Deck that carries motor, layshaft and rotor lift in a small unmanned helicopter. Positions are from the mast's axis; "ahead" is toward the nose.

- Side plates: inner faces 40 mm to each side. The deck ties them together and must keep its bearings in line with those of two other decks.
- Mast: 15 mm, turning, passes through. A 28 mm thrust washer under the deck pushes up with as much as 760 N.
- Layshaft: axis 75 mm ahead. Its bearing cap has a 34 mm spigot, 8 mm long, and two M3 clearance holes 21 mm to each side. Side load up to 650 N.
- Motor: axis 175 mm ahead, 1.1 kg, on a plate with four M4 slots at ±30 mm across and ±42 mm along. It is lowered in with a 43 mm pulley on its shaft, and shifts 2.5 mm each way along the craft.
- Dry, dusty air to 40 °C; every gram counts.
- 120 a year.

Three axes have to stay true to each other under load, so I mill the deck from 12 mm 7075 plate, 80 mm wide and 294 long.

The lift bends the deck most. Taken as a beam 80 mm long, the bridge at the mast sees 760 × 80 / 4 = 15 N m. Beside the 28 mm seat 15 mm of its width is left at full depth, which gives 42 MPa. The washer's seat is sunk 3 mm from below, and a 17 mm hole clears the mast.

Windows 58 mm wide take out metal between the bridges. The one under the motor is 66 mm long, so the 43 mm pulley passes with its adjustment. The rails left at the sides are 11 mm wide, enough for M3 threads drilled 9 mm deep from the edges: four a side. Screws alone would let the deck shift in their clearance, so two 3 mm dowels a side set its place.

CAD program (CadQuery, mm):

```python
"""Motor deck."""

import cadquery as cq

PITCH = {2: 0.4, 2.5: 0.45, 3: 0.5, 4: 0.7, 5: 0.8, 6: 1, 8: 1.25}
THRUSTS = {"51102": (15, 28, 9), "51101": (12, 26, 9), "F6-12M": (6, 12, 4.5)}
LEAD_IN = 0.4
TIGHT = 0.02
FRAME_HALF = 40
DECK_T = 12
MOTOR_DECK_Z = 480
MOTOR_DECK = (-226, 68)
MOTOR_DECK_SCREWS = (-175, -75, 0, 56)
MOTOR_DECK_DOWELS = (-105, 30)
DOWEL = (3, 8)
MOTOR_DECK_WINDOWS = [(-112, 24), (-30, 16), (38, 34)]
WINDOW_WIDE, POCKET_R = 58, 5
MAST_D = 15
MODULE = 2
GEAR_TEETH = 60
PINION_TEETH = 15
THRUST_Z = 474
LAY_Y = -MODULE * (GEAR_TEETH + PINION_TEETH) / 2
CAP_SPIGOT = (34, 8)
CAP_BOLTS = 21
MOTOR_Y = LAY_Y - 100
MOUNT_SCREWS = (30, 42)


def edge_holes(body, ys, d, depth):
    """Holes where the side frames' screws and dowels enter a deck."""
    for side in (1, -1):
        body = body.cut(
            cq.Workplane("YZ", origin=(side * FRAME_HALF, 0, DECK_T / 2))
            .pushPoints([(y, 0) for y in ys])
            .circle(d / 2)
            .extrude(-side * depth)
        )
    return body


def tapped(body, ys, size, depth):
    """A blind thread, drilled three pitches deeper."""
    body = edge_holes(body, ys, size, depth)
    return edge_holes(body, ys, round(size - PITCH[size], 1), depth + 3 * PITCH[size])


def windows(body, places, wide, depth):
    """Lightening windows across a deck: (y, length) each."""
    for y, long in places:
        body = body.cut(
            cq.Workplane("XY")
            .center(0, y)
            .rect(wide, long)
            .extrude(depth)
            .edges("|Z")
            .fillet(POCKET_R)
        )
    return body


DOWEL_HOLE = (DOWEL[0] - TIGHT, DOWEL[1] - 1)

plate = (
    cq.Workplane("XY")
    .box(2 * FRAME_HALF, MOTOR_DECK[1] - MOTOR_DECK[0], DECK_T, centered=False)
    .translate((-FRAME_HALF, MOTOR_DECK[0], 0))
)
plate = windows(plate, MOTOR_DECK_WINDOWS, WINDOW_WIDE, DECK_T)
plate = windows(plate, [(MOTOR_Y, 66)], WINDOW_WIDE, DECK_T)

plate = (
    plate.faces(">Z").workplane(origin=(0, LAY_Y, DECK_T))
    .hole(CAP_SPIGOT[0])
    .faces(">Z").workplane(origin=(0, LAY_Y, DECK_T))
    .pushPoints([(side * CAP_BOLTS, 0) for side in (1, -1)])
    .hole(3)
)

# A bore with a lead-in.
plate = plate.cut(
    cq.Workplane("XY")
    .circle(THRUSTS["51102"][1] / 2)
    .extrude(THRUST_Z + THRUSTS["51102"][2] - MOTOR_DECK_Z)
)
plate = plate.edges(cq.selectors.NearestToPointSelector((0, 0, 0))).chamfer(LEAD_IN)

plate = (
    plate.faces(">Z").workplane(origin=(0, 0, DECK_T))
    .hole(MAST_D + 2)
    .faces(">Z").workplane(origin=(0, MOTOR_Y, DECK_T))
    .pushPoints([(i * MOUNT_SCREWS[0], j * MOUNT_SCREWS[1]) for i in (1, -1) for j in (1, -1)])
    .hole(4)
)

plate = tapped(plate, MOTOR_DECK_SCREWS, 3, 7.5)
plate = edge_holes(plate, MOTOR_DECK_DOWELS, *DOWEL_HOLE)

result = plate
```
